Join a gearbox to the crankshaft of a robotic fish's tail drive.
- Both shafts are 12 mm and face each other with 2 mm between their ends. Bored pilots keep them in line.
- Each has a 4 × 4 × 20 mm parallel key, sunk 2.5 mm, whose middle lies 11 mm from the shaft's end.
- Torque 15 N m at the peak, with reversals when the motor brakes; up to 390 rpm.
- An encoder ring sits on the crankshaft 23 mm from its end, and the gearbox's boss starts 26 mm from the end of its shaft. The housing round them is 44 mm in bore.
- There must be no play that the encoder would see as a lag, and nothing may creep along the shafts.
- A hexagon key can reach in from one side only.
- Dry, greasy air. Two a year.

With the shafts already in line, a flexible coupling would only add wind-up, so this is a rigid sleeve. It is turned from tempered 420 bar, 24 mm outside and 46 mm long, which leaves 22 mm on each shaft and room at both ends.

The keys decide the material. At 15 N m each carries 15 / 0.006 = 2.5 kN. It stands 1.5 mm out of the shaft and bears over 16 mm of straight flank, so the pressure is 104 MPa. Aluminium would wear there under reversals.

One 4 mm keyway is broached through the whole length, which puts both keys in line in a single pass. It leaves 4.2 mm of wall. Over the middle of each key an M4 set screw presses it down and holds the sleeve in place. Only a tight fit on the keys' flanks keeps out play. Both screws face the same way, for the one side that a hexagon key can reach.

The part in FreeCAD (millimetres):

```python
"""Coupling."""

import FreeCAD as App
import Part
from FreeCAD import Vector

SHAFT_D = 15
SHAFT_END_D = 12
KEYS = {SHAFT_D: (5, 3, 2.3, 12), SHAFT_END_D: (4, 2.5, 1.8, 20)}
COUPLING_D = 24
COUPLING_L = 46
COUPLING_SCREWS = (11, 35)


def outline(points):
    """A closed polygon on the XZ plane."""
    return Part.Face(Part.makePolygon([Vector(x, 0, z) for x, z in points + points[:1]]))


r, bore, (key, _, hub, _) = COUPLING_D / 2, SHAFT_END_D / 2, KEYS[SHAFT_END_D]
coupling = outline([(bore + 0.5, 0), (r - 0.5, 0), (r, 0.5), (r, COUPLING_L - 0.5), (r - 0.5, COUPLING_L), (bore + 0.5, COUPLING_L),
                    (bore, COUPLING_L - 0.5), (bore, 0.5)]).revolve(Vector(0, 0, 0), Vector(0, 0, 1), 360)
coupling = coupling.cut(Part.makeBox(bore + hub, key, COUPLING_L, Vector(0, -key / 2, 0)))
for z in COUPLING_SCREWS:
    coupling = coupling.cut(Part.makeCylinder(4 / 2, r - bore, Vector(bore, 0, z), Vector(1, 0, 0)))

result = coupling.removeSplitter()
Part.show(result)
```
